- It houses and cools a 600 W converter that hangs under a drone's arm, in the propeller's downwash.
- Datum: middle of the underside. x along the arm, z up.
- Board: 108 × 27, two M3 plastic screws at x = ±35. Input leads are soldered at x = 49, output leads at x = −47.
- Module under the board: 47.9 × 22.8 × 7.2, centred. It sheds heat downward through a pad squeezed to 0.8 mm.
- Lid above, which also hangs the case: four M2.5 screws at x = ±61, y = ±11.
- A separate plug, 13.7 wide, closes the output end from z = 6 up.
- The board is potted to z = 25. The input is 375 V and must not reach the case.
- Rain, 45 °C.
- 200 a year.

Heat sets the material and the form: 6061, milled from solid, so that the floor under the module, the walls and the fins are one piece. The floor is 3 mm thick and the side walls 2 mm.

Twenty fins a side, 2.8 mm deep and 29 mm high, add about 65 cm² of face. They stand upright, in line with the downwash. The 3.3 mm gaps suit a 3 mm cutter working from the side.

The room is 114 × 30 mm, which leaves 1.5 mm beside the board for potting and insulation. Two pillars end at z = 11, the sum of floor, squeezed pad and module. Tightening the board therefore sets the pad's squeeze. Their threads stop 4 mm above the underside, so water can't enter there. The rounded ends have enough metal for the lid's threads. Temperature at full load is still to be tested.

CAD program (build123d, mm):

```python
"""Converter case."""

from build123d import *

CASE_L = 144
CASE_W = 34
CASE_H = 33
FINS, FIN_PITCH, FIN_T, FIN_OUT, FIN_H = 20, 5.5, 2.2, 2.8, 29
CASE_FLOOR, CASE_ROOM, CASE_CORNER, PORT_W, PORT_Z, PORT_END = 3, (114, 30), 4.5, 14, 6, 69
CASE_BOSS_X, CASE_BOSS_D, CASE_THREAD, MODULE_SIZE = 35, 7, 7, (47.9, 22.8, 7.2)  # Vicor 4623 ChiP
PAD_SQUEEZED = 0.8
CASE_BOSS_Z = CASE_FLOOR + PAD_SQUEEZED + MODULE_SIZE[2]
LID_SCREWS = [(x, y) for x in (-61, 61) for y in (-11, 11)]
UP = (Align.CENTER, Align.CENTER, Align.MIN)
DOWN = (Align.CENTER, Align.CENTER, Align.MAX)


def both(a):
    return [(-a, 0), (a, 0)]


def case_room():
    with BuildSketch(Plane.XY.offset(CASE_FLOOR)) as room:
        RectangleRounded(*CASE_ROOM, CASE_CORNER)
        with Locations((PORT_END, 0)):
            RectangleRounded(24, PORT_W, CASE_CORNER, align=(Align.MAX, Align.CENTER))
    return room.sketch


with BuildPart() as case:
    with BuildSketch():
        SlotOverall(CASE_L, CASE_W)
    extrude(amount=CASE_H)
    with GridLocations(FIN_PITCH, 1, FINS, 1):
        Box(FIN_T, CASE_W + 2 * FIN_OUT, FIN_H, align=UP)
    extrude(case_room(), CASE_H, mode=Mode.SUBTRACT)
    with Locations((-CASE_L / 2, 0, PORT_Z)):
        Box(40, PORT_W, CASE_H, align=UP, mode=Mode.SUBTRACT)
    with Locations(*both(CASE_BOSS_X)):
        Cylinder(CASE_BOSS_D / 2, CASE_BOSS_Z, align=UP)
        with Locations((0, 0, CASE_BOSS_Z)):
            Cylinder(1.5, CASE_THREAD, align=DOWN, mode=Mode.SUBTRACT)
    with Locations((0, 0, CASE_H)), Locations(*LID_SCREWS):
        Cylinder(1.25, CASE_THREAD, align=DOWN, mode=Mode.SUBTRACT)

result = case.part
```
